- Front wall of a breaker's spring mechanism; it locates shafts, motor and two coils.
- Datum: cam shaft axis and the plate's rear face; (x right, z up) from the front.
- Round seats: cam bearing housing 50 mm (0, 0); pinion bush 18 mm (62.0, 10.9); motor 25 mm (92.9, 47.7), four M4 on 32 mm; half-shaft bushes 12 mm (−10.1, 57.1), (−95.2, 6.7).
- Ties and axles, 10 mm: (−67, 0), (−82, 56), (55.1, −30.5), (130, ±35).
- Coil screws M4: (−41.8, 32.9), (−61.8, 32.9), (−69.8, −16.9), (−69.8, −36.9).
- Spring posts 5 mm: (7.9, 57.1), (62, 60).
- Cable ties hold the wires under the lower edge, through 6 mm holes: (80, −56), (−10, −56).
- Hangs from two M8 roof studs, x −117 and 129, 23 mm forward; roof z 77. Nuts tightened from below.
- After hanging, a 14 mm pin head passes at (−51, −57.8).
- Loads: cam shaft 1.7 kN; lever's axle (−67, 0) 3 kN.
- 600 a year, at −40 to +40 °C.

Gears, latches and axles all take their places from this plate, so accuracy of position comes first. I laser-cut and fold it from 4 mm S355, then ream and bore all the seats in one set-up. Boring before folding, or in several holdings, would put the gear centres of 63 and 48 mm at risk.

The plate is 249 mm long. Two tabs, 26 mm wide, fold forward at its top and lie against the roof, so hanging it needs no welded brackets.

The left stud stands 10 mm beyond the plate's end, on an ear of its tab. Straight above the half shaft at x −95 a socket couldn't reach the nut; at −117 it passes beside the shaft.

A slot 18 mm wide, open at the lower edge, lets the lever's pin in after the mechanism is hung.

The lever's axle presses hardest. Its spigot ends 0.5 mm short of the front face and has a 0.5 mm chamfer, so it bears on 3 mm of the plate: 3,000 / (10 × 3) = 100 MPa. S355 yields at 355 MPa, so 4 mm is enough.

CAD program (build123d, mm):

```python
"""Front frame plate.

The cam shaft's axis is at x = -190, y = 135. Here y points up and z to the front, and the rear face is z = 0.
"""

import math
from build123d import *

def polar(radius, angle, centre=(0, 0)):
    return (centre[0] + radius * math.cos(math.radians(angle)), centre[1] + radius * math.sin(math.radians(angle)))


def bearing(start, end):
    return math.degrees(math.atan2(end[1] - start[1], end[0] - start[0]))


def seen_from(centre, point, turn=0):
    """A point as the piece on that centre has it, once the piece has turned."""
    return polar(math.dist(centre, point), bearing(centre, point) - turn)


def aside(offset, radius):
    return math.degrees(math.asin(offset / radius))


BOX_L = 900
BOX_TOP = 215
WALL = 3
ROOF = BOX_TOP - WALL
PITCH = 340
POLE_X = (-PITCH, 0, PITCH)
PIVOT_Z = 135
SWING, OVERSHOOT = 36, 5  # from the latch to the open stop, and to the one beyond
BAR_ARM = 60
BAR_ANGLE = (SWING - OVERSHOOT) / 2 - 90
BAR_PIN = polar(BAR_ARM, BAR_ANGLE)
BAR_Z = PIVOT_Z + BAR_PIN[1]
PLATE_T = 4
FRONT_PLATE = -50
PLATE_X, PLATE_Z, TAB_W = (-297, -48), (72, 203), 26
TAB_X, TAB_Y = (PLATE_X[0] + TAB_W / 2, PLATE_X[1] - TAB_W / 2), (-73, 66)
EAR_X, TAB_EDGE = -307, 10  # the front plate's first stud stands on an ear, so that a socket reaches its nut past the trip half shaft
FRONT_STUD_X = (EAR_X, TAB_X[1])
LOOM_HOLE = 6
LOOM_HOLE_Z = 79
FRONT_LOOM_X = (-110, -200)
PILLAR_SPIGOT = 10
PILLARS = [(-60, 100), (-60, 170)]
CAM_AXIS, OUTPUT_AXIS, LATCH_AXIS = (-190, PIVOT_Z), (-257, PIVOT_Z), (-272, 191)
MODULE = 1.5
GEAR_TEETH = 66
PINION_TEETH = 18
WHEEL_TEETH = 44
MOTOR_TEETH = 20
PINION_AXIS = polar(MODULE * (GEAR_TEETH + PINION_TEETH) / 2, 10, CAM_AXIS)
MOTOR_AXIS = polar(MODULE * (WHEEL_TEETH + MOTOR_TEETH) / 2, 50, PINION_AXIS)
MOTOR_SCREWS = [polar(16, 45 + 90 * k) for k in range(4)]
CHARGED = 188
HALF_BUSH_D = 12
PINION_BUSH_D = 18
MOTOR_SEAT_D = 25.1
HOUSING_D = 50
DOG_TURN = 45
PAWL_TAIL = polar(44, 88)
LIFTER_LEAD = 10
LIFTER_AXIS = polar(63, DOG_TURN + bearing((0, 0), PAWL_TAIL) + CHARGED + LIFTER_LEAD, CAM_AXIS)
HALF_TURN = 24
CATCH_R, CLOSE_BEARING, TAIL_R, TRIP_BEARING, HALF_OUT = 55, 100, 48, -105, 3
CLOSE_AXIS, TRIP_AXIS = polar(CATCH_R + HALF_OUT, CLOSE_BEARING, CAM_AXIS), polar(TAIL_R + HALF_OUT, TRIP_BEARING, LATCH_AXIS)
PADDLE_ARM = 26
PADDLE_PIN = 6
POST_R, POST_ANGLE, POST_D = 18, 120, 5  # the pin that stops a paddle and takes its spring's other leg
CLOSE_PADDLE, TRIP_PADDLE, OVERCURRENT_ARMS, PADDLE_FLANK = 240, -HALF_TURN / 2, (0, -90), 7.6
COIL_NOSE = 4
COIL_HOLES = (11, 31)
COIL_STROKE = 11
FINGER_POST = (-128, 195)


def bent_line(points, closed=False):
    """A line through (x, y) or (x, y, corner radius)."""
    spots, edges = [], []
    for k, point in enumerate(points):
        here = Vector(point[:2])
        if len(point) == 2 or not point[2]:
            spots.append((here, None, here))
            continue
        back, ahead = ((Vector(points[(k + s) % len(points)][:2]) - here).normalized() for s in (-1, 1))
        half = math.radians(back.get_angle(ahead)) / 2
        reach = point[2] / math.tan(half)
        spots.append((here + back * reach, here + (back + ahead).normalized() * (point[2] / math.sin(half) - point[2]), here + ahead * reach))
    for k, (start, middle, end) in enumerate(spots):
        if middle is not None:
            edges.append(Edge.make_three_point_arc(start, middle, end))
        following = spots[(k + 1) % len(spots)][0]
        if (closed or k + 1 < len(spots)) and (following - end).length > 1e-6:
            edges.append(Edge.make_line(end, following))
    return Wire(edges)


def facing_up(wire):
    face = Face(wire)
    return face if face.normal_at().Z > 0 else -face


def outline(*points):
    return facing_up(bent_line(points, closed=True))


def folded(points, thickness, radius):
    """The section of a bent sheet about its middle line, with that inside radius."""
    spots, sides = [Vector(p) for p in points], ([], [])
    ways = [(b - a).normalized() for a, b in zip(spots, spots[1:])]
    for k, spot in enumerate(spots):
        before, after = ways[max(k - 1, 0)], ways[min(k, len(ways) - 1)]
        across = Vector(0, 0, 1).cross(before + after) * (thickness / 2 / (1 + before.dot(after)))
        turn = before.cross(after).Z
        for side, sign in zip(sides, (1, -1)):
            point = spot + across * sign
            side.append((point.X, point.Y, 0 if abs(turn) < 1e-9 else radius + thickness * (turn * sign < 0)))
    return outline(*sides[0], *sides[1][::-1])


def web(*discs):
    """The outline of a belt round discs (centre, radius), listed anticlockwise."""
    pairs = list(zip(discs, discs[1:] + discs[:1]))
    normals = [bearing(a[0], b[0]) - 90 + aside(a[1] - b[1], math.dist(a[0], b[0])) for a, b in pairs]
    edges = []
    for k, ((centre, radius), (next_centre, next_radius)) in enumerate(pairs):
        wrap = (normals[k] - normals[k - 1]) % 360
        edges.append(Edge.make_three_point_arc(*(polar(radius, normals[k - 1] + wrap * f, centre) for f in (0, 0.5, 1))))
        edges.append(Edge.make_line(polar(radius, normals[k], centre), polar(next_radius, normals[k], next_centre)))
    return facing_up(Wire(edges))


def arm(hub, end, at):
    return web(((0, 0), hub), (at, end))


def drill(places, diameter, depth=None, plane=Plane.XY):
    """Holes square to a plane, through the piece or as deep as that to either side."""
    with Locations(*[plane.location * Pos(*place) for place in places]):
        Cylinder(diameter / 2, 2 * (depth or BOX_L), mode=Mode.SUBTRACT)


def around(centre, places):
    return [(centre[0] + a, centre[1] + b) for a, b in places]


def coil_seat(centre, paddle, way, radius):
    """Where the face of a release coil lies that pushes that way, so that its stroke ends with the paddle's."""
    ends = [seen_from((0, 0), polar(PADDLE_ARM, paddle + turn), way) for turn in (0, HALF_TURN)]
    along, across = ends[1][0] - radius - COIL_STROKE - COIL_NOSE, (ends[0][1] + ends[1][1]) / 2
    return polar(along, way, polar(across, way + 90, centre)), way


FRONT_COILS = [coil_seat(CLOSE_AXIS, CLOSE_PADDLE, 0, PADDLE_PIN / 2), coil_seat(TRIP_AXIS, TRIP_PADDLE, 90, PADDLE_PIN / 2)]  # close, trip
REAR_COILS = [coil_seat(TRIP_AXIS, TRIP_PADDLE + turn, 90 + turn, PADDLE_FLANK) for turn in OVERCURRENT_ARMS]  # overcurrent, outer phases
FRONT_COIL_SCREWS, REAR_COIL_SCREWS = ([polar(-back, way, face) for face, way in coils for back in COIL_HOLES] for coils in (FRONT_COILS, REAR_COILS))
CLOSE_POST = polar(POST_R, CLOSE_PADDLE + POST_ANGLE, CLOSE_AXIS)
FRAME_TIES = [*PILLARS, LIFTER_AXIS, LATCH_AXIS]
BAR_PINS = [(x + BAR_PIN[0], BAR_Z) for x in (*POLE_X, OUTPUT_AXIS[0])]


def frame_plate_blank(way, reach, studs, ties, *tabs):
    """The folded plate, with its holes for studs, half shafts, ties and wires. Tabs, given by the x of their middles, fold that way along z, with holes for the studs that far from z = 0."""
    (start, end), (low, top), middle = PLATE_X, PLATE_Z, ROOF - PLATE_T / 2
    with BuildPart() as plate:
        extrude(outline((start, low, 6), (end, low, 6), (end, top), (start, top)), PLATE_T)
        for tab in tabs:
            fold = folded([(top - 1, PLATE_T / 2), (middle, PLATE_T / 2), (middle, reach + TAB_EDGE * way)], PLATE_T, PLATE_T)
            extrude(Plane.YZ.offset((tab[0] + tab[-1]) / 2) * fold, (tab[-1] - tab[0] + TAB_W) / 2, both=True)
        if studs[0] < start:
            tip, near, far = studs[0] - TAB_EDGE, reach - TAB_EDGE, reach + TAB_EDGE
            extrude(Plane.XZ.offset(-ROOF) * outline((start, near), (start, far), (tip, far, 6), (tip, near, 6)), PLATE_T)  # the ear
        drill([(x, reach) for x in studs], 9.5, plane=Plane.XZ)
        drill([CLOSE_AXIS, TRIP_AXIS], HALF_BUSH_D)
        drill([*FRAME_TIES, OUTPUT_AXIS], PILLAR_SPIGOT)
        drill([(x, LOOM_HOLE_Z) for x in ties], LOOM_HOLE)
    return plate.part


with BuildPart() as plate:
    add(frame_plate_blank(1, FRONT_PLATE - TAB_Y[0], FRONT_STUD_X, FRONT_LOOM_X, TAB_X[:1], TAB_X[1:]))
    extrude(Pos(*BAR_PINS[3]) * arm(9, 9, (0, -10)), PLATE_T, mode=Mode.SUBTRACT)  # to put in the output lever's pin
    drill([CAM_AXIS], HOUSING_D)
    drill([PINION_AXIS], PINION_BUSH_D)
    drill([MOTOR_AXIS], MOTOR_SEAT_D)
    drill(around(MOTOR_AXIS, MOTOR_SCREWS) + FRONT_COIL_SCREWS, 4.5)
    drill([CLOSE_POST, FINGER_POST], POST_D)

result = plate.part
```
